In the opening in a speaker's front sits a wooden frame that needs a sound-transparent face, pale in colour. The frame is 283 mm high, 375 mm wide at the bottom and 336 mm at the top, and 15 mm thick. Its back has a rebate all round, 1.2 mm deep and 13.5 mm wide, and is screwed flat against a board. A metal bead, its inside corners 3 mm in radius, surrounds the frame just ahead of its face. Seen from the front there is 1 mm between them, as there is between the frame and the opening's sides. No raw edge may show, and the face must stay taut. We build 2,000 speakers a year.

Fabric 0.5 mm thick passes the sound and fits the 1 mm gap with half of it to spare. I cut it flat on a steel-rule die, pull it over the frame, and fold it round the edge into the rebate, where glue and staples hold it. The flaps reach 12.5 mm in from the frame's edge, so their long raw edges end inside the rebate. Their short ends don't: at the four open corners they cross the frame's edge about 1 mm apart, and a bead with inside corners of 3 mm would leave them in view, up to 1.1 mm clear of its edge. I therefore ask the bead's designer for inside corners of 7 mm in radius, which cover these ends with 0.3 mm to spare, and the front's designer for a seat to match, 11 mm in radius at all four corners. The model below draws only the cloth, not the bead or its seat.

The cloth takes 0.5 of the rebate's 1.2 mm. The remaining 0.7 mm takes a staple's 0.6 mm wire, and the frame still lies flat on its board.

The flaps' ends are mitred, running in 14 mm over 12 mm of width. Square ends would overlap at the corners, and two layers plus a staple would be thicker than the rebate.

The model, in CadQuery:

```python
"""Grille cloth. Cut flat with open corners, pulled taut over the frame and stapled.

The frame's back lies at z = 0, and its lower edge at y = 5.
"""

from math import cos, radians, tan
import cadquery as cq

HALF = 220
TAPER = 4
COS, TAN = (f(radians(TAPER)) for f in (cos, tan))
BORDER = 27
GRILLE_V = 293
BEAD_D = 4
CLOTH_T, CLOTH_GAP, CLOTH_WRAP = 0.5, 0.5, 12
REBATE = 1.2
GRILLE_T = 15
CLOTH_IN = BEAD_D + CLOTH_GAP


def half(v, inset=0):
    """Half the case's width at the height v."""
    return HALF - abs(v) * TAN - inset / COS


def cloth_corners():
    """The corners of the cloth's face, anticlockwise from the lower right."""
    inset = CLOTH_IN + 2 * CLOTH_T
    right = [cq.Vector(half(v, BORDER + inset), v, 0) for v in (inset, GRILLE_V - inset)]
    return right + [cq.Vector(-p.x, p.y, 0) for p in right[::-1]]


def cloth_edges(corners):
    """The place and length of each edge of the cloth's face: x lies along it, y points inward."""
    return [
        (cq.Plane(origin=(a + b) * 0.5, xDir=b - a, normal=(0, 0, 1)).location, (b - a).Length - CLOTH_T)
        for a, b in zip(corners, corners[1:] + corners[:1])
    ]


def folded(t):
    """Section of the folded sheet, bent to an inside radius of one thickness."""
    high, low = GRILLE_T + t, REBATE - t
    return (
        cq.Workplane("YZ")
        .moveTo(t, high)
        .lineTo(0, high)
        .tangentArcPoint((-2 * t, -2 * t))
        .lineTo(-2 * t, low + 2 * t)
        .tangentArcPoint((2 * t, -2 * t))
        .lineTo(CLOTH_WRAP, low)
        .lineTo(CLOTH_WRAP, REBATE)
        .lineTo(0, REBATE)
        .tangentArcPoint((-t, t))
        .lineTo(-t, GRILLE_T - t)
        .tangentArcPoint((t, t))
        .lineTo(t, GRILLE_T)
        .close()
    )


def cloth_flap(long):
    """Folded round the frame's edge into the rebate on its back, where its ends are mitred."""
    t = CLOTH_T
    right = [(long / 2, -2 * t), (long / 2, 0), (long / 2 - CLOTH_WRAP - 2, CLOTH_WRAP)]
    outline = (
        cq.Workplane("XY")
        .polyline(right + [(-x, y) for x, y in right[::-1]])
        .close()
        .extrude(GRILLE_T + t)
    )
    return folded(t).extrude(long / 2, both=True).intersect(outline)


corners = cloth_corners()
result = cq.Workplane("XY", origin=(0, 0, GRILLE_T)).polyline(corners).close().extrude(CLOTH_T)
for place, long in cloth_edges(corners):
    result = result.union(cq.Workplane(obj=cloth_flap(long).val().moved(place)))
```
